Design the body of a robot's wrist joint, 12,000 a year. Datum: the crossing of joint axis z and link axis x.

- Gear unit Ø80, seated at z −31 by twelve M3 screws on Ø74; its seal, Ø81 × 4, starts at −57. The body ends at −58.5.
- Shaft Ø25, its seal Ø32 × 4 from −30, bearing Ø37 × 7 from −25.5, stator Ø60 × 13 from −16.5. The stator's windings, Ø45 inside and Ø54.4 outside, stand out 4.5 at each end. The bearing runs true to the gear within 0.02.
- Cover plate Ø71.5 with a Ø60 pilot, resting at z 4; four M3 on Ø65.5, from 15°.
- The lid's plane crosses z at 29 and rises 22° toward x; M3 shoulder screws at 60°, 180° and 300° on radius 39.5; their Ø4 shoulders stop 1.5 under that plane, and 5 mm of thread follows.
- The next link's Ø81 spigot stops at x 51.85. Eight radial M3 countersunk screws hold it 4.5 further out. A rubber band, Ø88 inside and Ø91 outside, covers them.

Four 2.2 mm wires pass from lid to link. Worst torque: 132 N m. Splashing water.

Two hollow barrels cross here, and the room round the motor can't be reached by a straight tool. I cast the body in A356 in a metal die round a sand core, heat treat it, and machine only seats, ends and holes. Paint covers the rest.

The outside is Ø91, flush with the band, over a 3.5 mm wall. A can inside the barrel holds stator and cover plate and leaves a passage for the wires. Three ribs carry the lid screws and are tied to the can by 5 mm webs.

Between gear seat and wire passage stands a 12 mm web. The gear's threads go 7.5 deep, so 4.5 mm stays closed under them. At 132 N m each of the twelve screws takes 132 / 0.037 / 12 = 297 N.

Gear pocket, bearing seat and stator seat are bored to one axis. The branch ends in a collar 8.5 long, Ø81 inside and Ø88 outside, with eight countersunk holes.

CAD program (CadQuery, mm):

```python
"""Small housing, the body of a wrist joint."""

import math
import cadquery as cq

WRIST_2_OFFSET = 119.85
PLAY = 0.02  # added to the radius of the bore that takes stator and pilot
SLIP = 0.005
LEAD = 0.4  # lead-in chamfer
SUNK_HEAD, SUNK_HOLE = 6.72, 3.2  # ISO 10642 M3
BEARING_WIDTH = 7
SEAL_WIDTH = 4
BRIM = 3
PLATE, PLATE_PILOT = 7.5, 2  # rear plate
PLATE_SCREW_TURN = 15
LID_SPOT = 4.5
LID_SINK = 1.5
LID_THREAD = 5
STOCK = 1.2  # on the castings' machined faces

# the wrist seam
R, SEAM_WIDTH, RUBBER, COLLAR, SPIGOT, SEAM_BORE = 45.5, 9.5, 1.5, 8.5, 40.5, 37.5
SEAM_SCREWS, SEAM_SCREW_Z, HEAD_R = 8, 4.5, 43.85

# the module's sizes
BRANCH, RIM, CROTCH = 51.85, (29, 22), 1.2
LID_R, LID_SCREWS = 39.5, (60, 180, 300)
WALL, GUSSET, BORE, RING_PCD, SCREW, SCREWS = 3.5, 50, 80, 74, 3, 12
SPLINE_Z, SPLINE_WIDTH, ROLLER_WIDTH, RING_SCREW = -57.5, 6.5, 16, 25
JOURNAL, BEARING, SHAFT_SEAL = 25, 37, 32
STATOR, STACK, WINDING, CAN, PLATE_PCD, PLATE_SCREW = 60, 13, 4.5, 71.5, 65.5, (3, 12)

# the stations along its axis that follow from them
NOSE = WRIST_2_OFFSET - BRANCH - SEAM_WIDTH
SEAT = SPLINE_Z + SPLINE_WIDTH + 1 + ROLLER_WIDTH + BRIM  # the reducer's seat
BEARING_Z = SEAT + 1.5 + SEAL_WIDTH
STACK_Z = BEARING_Z + BEARING_WIDTH + 2
REAR_Z = STACK_Z + STACK + 1
PLATE_Z = REAR_Z + WINDING
CAN_Z = PLATE_Z + PLATE_PILOT
FLOOR = SEAT + 3 * SCREW + 3  # of the room round the motor


def corners(points):
    """A closed (r, z) outline; a third number chamfers that corner."""
    out = []
    for before, (r, z, *size), after in zip([points[-1], *points], points, [*points[1:], points[0]]):
        if not size:
            out.append((r, z))
            continue
        for other in (before, after):
            share = size[0] / math.dist((r, z), other[:2])
            out.append((r + (other[0] - r) * share, z + (other[1] - z) * share))
    return out


BRANCH_PLANE = cq.Plane(origin=(0, 0, 0), xDir=(0, 0, -1), normal=(0, -1, 0))  # (r, x) outlines about the branch


def turned(points, plane="XZ"):
    return cq.Workplane(plane).polyline(corners(points)).close().revolve(360, (0, 0, 0), (0, 1, 0))


def band(inner, outer, z0, z1):
    return [(inner, z0), (outer, z0), (outer, z1), (inner, z1)]


def polar(r, degrees, z=0.0):
    return (r * math.cos(math.radians(degrees)), r * math.sin(math.radians(degrees)), z)


def height_on(slope, x):
    return slope[0] + x * math.tan(math.radians(slope[1]))


def slanted(slope):
    """The plane of a lid's rim."""
    a = math.radians(slope[1])
    return cq.Plane(origin=(0, 0, slope[0]), xDir=(math.cos(a), 0, math.sin(a)), normal=(-math.sin(a), 0, math.cos(a)))


def countersinks():
    """The holes of a wrist seam's collar."""
    hole = turned([(0, -4.5), (SUNK_HOLE / 2, -4.5), (SUNK_HOLE / 2, (SUNK_HOLE - SUNK_HEAD) / 2),
                   (SUNK_HEAD / 2 + 0.4, 0.4), (0, 0.4)]).rotate((0, 0, 0), (0, 1, 0), 90).val()
    return (
        cq.Workplane(cq.Plane(origin=(BRANCH + SEAM_SCREW_Z, 0, 0), xDir=(0, 0, -1), normal=(1, 0, 0)))
        .polarArray(HEAD_R, 180 / SEAM_SCREWS, 360, SEAM_SCREWS)
        .eachpoint(lambda place: hole.moved(place), useLocalCoordinates=True)
    )


def loft_sides(wires, ruled=False):
    """The faces of a loft between its ends, without the caps."""
    return [face for face in cq.Solid.makeLoft(wires, ruled).Faces() if len(face.Edges()) > 2]


def branch_blend():
    """The branch from its end back into the barrel, with the soft mitre between them."""
    def ring(point):
        spots = [point(2 * math.pi * k / 48) for k in range(48)]
        return cq.Wire.assembleEdges([cq.Edge.makeSpline(spots, periodic=True, parameters=list(range(49)))])

    def skin(a, t):
        y, z = math.sin(a), -math.cos(a)
        wrap = math.asin(0.9 * y) / math.asin(0.9) * math.radians(88)
        end = cq.Vector(BRANCH, R * y, R * z)
        mitre = cq.Vector(R * math.hypot(z, 0.2 * y), R * y, R * z)
        root = cq.Vector((R - 0.25) * math.cos(wrap), (R - 0.25) * math.sin(wrap), (R + CROTCH + 0.16 * R * y * y) * z)
        return end * (1 - t) ** 2 + mitre * (2 * t * (1 - t)) + root * (t * t)

    rings = [ring(lambda a: skin(a, k / 6)) for k in range(7)]
    hidden = ring(lambda a: cq.Vector(-0.2 * R, 0.5 * R * math.sin(a), -0.5 * R * math.cos(a)))
    faces = [
        cq.Face.makeFromWires(rings[0]),
        *loft_sides(rings),
        *loft_sides([rings[-1], hidden], ruled=True),
        cq.Face.makeFromWires(hidden),
    ]
    return cq.Workplane(obj=cq.Solid.makeSolid(cq.Shell.makeShell(faces)))


def housing_room():
    """What the core leaves on the lid's side of the web: the room round the motor can and in the branch."""
    inner, high, boss = R - WALL, 2 * R, BEARING / 2 + 2.8
    trough, boss_top = STACK_Z - WINDING - 2, BEARING_Z + BEARING_WIDTH - 0.5
    can = [(0, FLOOR), (CAN / 2 + 0.6, FLOOR), (CAN / 2, CAN_Z + STOCK), (0, CAN_Z + STOCK)]

    room = turned(band(0, inner, FLOOR, high))
    room = room.union(turned([(0, 0), (inner - 1, 0), (inner - 1, BRANCH - 5, 3), (0, BRANCH - 5)], BRANCH_PLANE))
    # the gusset between reducer pocket and branch
    room = room.cut(cq.Workplane("XY", origin=(R, 0, FLOOR - R)).box(2 * R, GUSSET, R, centered=(True, True, False)))
    room = room.union(turned(band(0, SEAM_BORE, 0, high), BRANCH_PLANE))
    room = room.cut(turned([(0, -high), (R + 0.3, -high), (R + 0.3, FLOOR, 3), (0, FLOOR)]))
    room = room.cut(turned(can))

    base = cq.Workplane("XY", origin=(0, 0, FLOOR - 1))
    # ribs for the lid screws
    ribs = (
        base.polarArray(LID_R + R / 2, min(LID_SCREWS), 360, len(LID_SCREWS))
        .slot2D(R + 6.6, 6.6)
        .extrude(high)
    )
    # webs from the ribs to the can
    webs = (
        base.polarArray((CAN / 2 + LID_R) / 2 - 1, min(LID_SCREWS), 360, len(LID_SCREWS))
        .box(LID_R - CAN / 2 + 2, 5, CAN_Z - FLOOR, centered=(True, True, False))
    )
    room = room.cut(ribs).cut(webs)
    return room.union(turned([
        (0, SEAT - 2 * STOCK), (JOURNAL / 2 - 1, SEAT - 2 * STOCK), (BEARING / 2 - 3, boss_top), (boss, boss_top),
        (boss + 0.3, trough, 1), (STATOR / 2 - 2, trough, 1), (STATOR / 2 - 1.8, STACK_Z + STOCK),
        (STATOR / 2 - 1, CAN_Z + 2 * STOCK), (0, CAN_Z + 2 * STOCK)]))


def pocket_profile():
    """The seats of output seal and reducer, bored from the output side."""
    step = SPLINE_Z + 0.5 + SEAL_WIDTH
    return [(R + 1, -NOSE), (BORE / 2 + 0.5, -NOSE, LEAD), (BORE / 2 + 0.5, step), (BORE / 2, step), (BORE / 2, SEAT), (0, SEAT)]


def can_profile():
    """The seats of rear plate, stator, front bearing and shaft seal, bored from the lid's side."""
    seat, mouth = BEARING / 2 + SLIP, BEARING_Z + BEARING_WIDTH
    return [(CAN / 2 + 0.3, CAN_Z), (STATOR / 2 + PLAY, CAN_Z, LEAD), (STATOR / 2 + PLAY, STACK_Z), (seat + 1, STACK_Z),
            (seat + 1, mouth), (seat, mouth - 1), (seat, BEARING_Z), (SHAFT_SEAL / 2, BEARING_Z, LEAD), (SHAFT_SEAL / 2, SEAT + 1),
            (JOURNAL / 2 + 1.5, SEAT + 1), (JOURNAL / 2 + 1.5, SEAT - 2)]


def branch_profile(x):
    """The end that takes the next module, beyond the skin's edge at x."""
    return [(SPIGOT, x), (R - RUBBER, x), (R - RUBBER, x + COLLAR), (SPIGOT, x + COLLAR, LEAD)]


ring_thread = RING_SCREW - ROLLER_WIDTH - BRIM + 1.5
plate_thread = PLATE_SCREW[1] - PLATE + PLATE_PILOT + 1.5

case = (
    cq.Workplane("XY", origin=(0, 0, -NOSE))
    .cylinder(NOSE + 1.5 * R, R, centered=(True, True, False))
    .rotate((0, 0, 0), (0, 0, 1), 180)
    .union(branch_blend())
)
case = case.cut(cq.Workplane(slanted(RIM)).rect(6 * R, 6 * R).extrude(4 * R))
case = case.cut(housing_room())
case = case.cut(turned([*pocket_profile(), (0, -NOSE - 1), (R + 1, -NOSE - 1)]))
case = case.cut(turned([*can_profile(), (0, SEAT - 2), (0, CAN_Z + 3), (CAN / 2 + 0.3, CAN_Z + 3)]))
case = case.union(turned(branch_profile(BRANCH), BRANCH_PLANE))
case = case.cut(countersinks())

ring_holes = (
    cq.Workplane("XY", origin=(0, 0, SEAT))
    .polarArray(RING_PCD / 2, 0, 360, SCREWS)
    .circle(SCREW / 2)
    .extrude(ring_thread)
)
plate_holes = (
    cq.Workplane("XY", origin=(0, 0, CAN_Z))
    .polarArray(PLATE_PCD / 2, PLATE_SCREW_TURN, 360, 4)
    .circle(PLATE_SCREW[0] / 2)
    .extrude(-plate_thread)
)
case = case.cut(ring_holes).cut(plate_holes)

# the spot faces run out upwards through the slanted rim
depth = LID_SINK + LID_THREAD + 1.5
lid_hole = turned([(0, -depth), (1.5, -depth), (1.5, -LID_SINK), (LID_SPOT / 2, -LID_SINK), (LID_SPOT / 2, depth), (0, depth)])
for turn in LID_SCREWS:
    x, y, _ = polar(LID_R, turn)
    case = case.cut(lid_hole.translate((x, y, height_on(RIM, x))))

result = case
```
